A toothed-belt pulley moves a robot carriage, and a right-angle gearbox beside the track turns it. You are designing the shaft between them. Measure along the shaft from the pulley's middle.

- Pulley: 14 mm bore, 46 mm long, with a keyway 4 mm wide and 1.8 deep.
- Two 6001 bearings (12 x 28 x 8) touch the pulley's ends, from 23 to 31 mm on each side.
- Gearbox: hollow output with 12 mm bore and the same keyway, from 157 to 207 mm on one side. On the way there, the bearing block has a 13 mm passage.
- On the other side the block is closed at 34 mm.

Torque is 11.4 N m continuous and 16.6 at peak, in both directions. The belt pulls sideways with up to 1.2 kN. Yearly need: 150.

I turn the shaft from C45 bar and grind its seats in one setting, so that pulley and bearings share an axis. It runs from -32 to 200 mm, 232 in all.

The middle 46 mm is 14 in diameter and steps down to 12 for the bearings. The bearings' inner rings then hold the pulley endways with no extra collar. The bearing seats are 12.01 for a light press. The pulley's seat and the long end are 0.04 under their bores, so that pulley and gearbox slide on.

Both keyseats take 4 x 4 x 25 keys and are 2.5 deep. The weakest section is at the gearbox's key. Taken as a 9.5 mm round, it sees 16 x 16,600 / (π x 9.5³) = 99 MPa in shear at peak torque, which C45 bears.

The part in build123d (millimetres):

```python
"""Drive shaft."""

from functools import cache
from build123d import *

LEAD = 0.5  # lead-in chamfer
SLIP = 0.04
TIGHT = 0.03
BEAM_U = 73
BEAM_W = 100
AXLE_D, AXLE_SEAT, AXLE_BEARING, AXLE_REACH, KEY, KEY_L, KEY_AT = 12, 14, (12, 28, 8), 200, 4, 25, 180


def chamfered(points):
    """An outline's corners; a third number breaks that corner."""
    out = []
    for before, here, after in zip(points[-1:] + points[:-1], points, points[1:] + points[:1]):
        p = Vector(here[:2])
        out += [tuple(p + (Vector(q[:2]) - p).normalized() * here[2])[:2] for q in (before, after)] if len(here) > 2 else [here]
    return out


def outline(points, plane=Plane.XY, radius=0):
    with BuildSketch(plane) as sketch:
        Polygon(*chamfered(list(points)), align=None)
        if radius:
            fillet(sketch.vertices(), radius)
    return sketch.sketch


def turn(profile, at=Pos(), mode=Mode.ADD):
    """Revolves a half section of (radius, z) about Z."""
    revolve(at * outline(profile, Plane.XZ), Axis.Z.located(at), mode=mode)


GAP_W = 2 * BEAM_U - BEAM_W


def axle_profile(reach):
    """Z runs across the track, from its middle toward the drive."""
    r, seat, end = (AXLE_D + 0.01) / 2, AXLE_SEAT / 2, GAP_W / 2 + AXLE_BEARING[2]
    beyond = [(r, end + 1), (AXLE_D / 2 - SLIP / 2, end + 1), (AXLE_D / 2 - SLIP / 2, reach, LEAD), (0, reach)] if reach else [(r, end + 1, LEAD), (0, end + 1)]
    seat += -SLIP / 2 if reach else TIGHT / 2
    return [(0, -end - 1), (r, -end - 1, LEAD), (r, -GAP_W / 2), (seat, -GAP_W / 2, 0.3), (seat, GAP_W / 2, 0.3), (r, GAP_W / 2), *beyond]


KEYSEATS = ((0, AXLE_SEAT / 2 - 2.5), (KEY_AT, AXLE_D / 2 - 2.5))  # DIN 6885 A 4 x 4: place along the shaft, floor


@cache
def make_axle(reach=0):
    with BuildPart() as part:
        turn(axle_profile(reach))
        for z, floor in KEYSEATS if reach else ():
            with BuildSketch(Plane.YZ.offset(floor)):
                with Locations((0, z)):
                    SlotOverall(KEY_L, KEY, rotation=90)
            extrude(amount=KEY, mode=Mode.SUBTRACT)
    return part.part


result = make_axle(AXLE_REACH)
```
